We need 400 small pins a year for the locks of a drone's folding arms. Each carries a hardened steel roller, 6 mm outside, 4.05 mm bore and 18 mm long, between the two cheeks of an aluminium lever. The cheeks are 24 mm apart over their outer faces and 18.4 mm between their inner ones, with 4.02 mm bores in line. The roller presses on a hook with up to 790 N, spread over its length, and turns a little each time the lock is worked.

The pin goes in from above and must stay in through vibration and rain, yet come out at the depot with hand tools when a roller is worn. Nothing limits it above the lever; below there is 5 mm.

The bores leave room for a 3.97 mm shank, which slides in by hand. Double shear is small: 395 N on 12.4 mm² is 32 MPa. Bending decides. The roller is about four times as stiff as the pin, so it hands its load over near its ends, some 2 mm from the middle of each cheek: 395 x 2 / 6.1 mm³ ≈ 130 MPa. Stainless 303 bears that, resists rain and turns cleanly.

A head 7 mm across and 2 mm high stops the pin from above. Below, a groove 3.2 mm across takes a standard E-clip, which comes off with pliers and can't shake loose as a thread might. The groove starts 24.15 mm under the head, so the clip doesn't squeeze the cheeks, and it lies outside them, where no bending reaches it. The shank ends 26.5 mm under the head, with a small chamfer to find the bores.

The model, in OpenSCAD:

```openscad
// Lever pin.

$fn = 96;

PIN_D = 4;
LEVER_H = 24;
PIN_HEAD = [7, 2];
PIN_CROWN = 0.8;
PIN_SHANK = PIN_D - 0.03;
PIN_L = LEVER_H + 2.5;
PIN_TIP = 0.3;
CLIP_GROOVE = 3.2;
GROOVE_W = 0.65;
GROOVE_Z = LEVER_H + 0.15;

module pin() {
    head_r = PIN_HEAD[0] / 2;
    head_h = PIN_HEAD[1];
    shank_r = PIN_SHANK / 2;
    groove_r = CLIP_GROOVE / 2;

    rotate_extrude()
        polygon([
            // tip
            [0, -PIN_L],
            [shank_r - PIN_TIP, -PIN_L],
            [shank_r, -PIN_L + PIN_TIP],
            // clip groove
            [shank_r, -GROOVE_Z - GROOVE_W],
            [groove_r, -GROOVE_Z - GROOVE_W],
            [groove_r, -GROOVE_Z],
            [shank_r, -GROOVE_Z],
            // head
            [shank_r, 0],
            [head_r, 0],
            [head_r, head_h - PIN_CROWN],
            [head_r - PIN_CROWN, head_h],
            [0, head_h]
        ]);
}

pin();
```
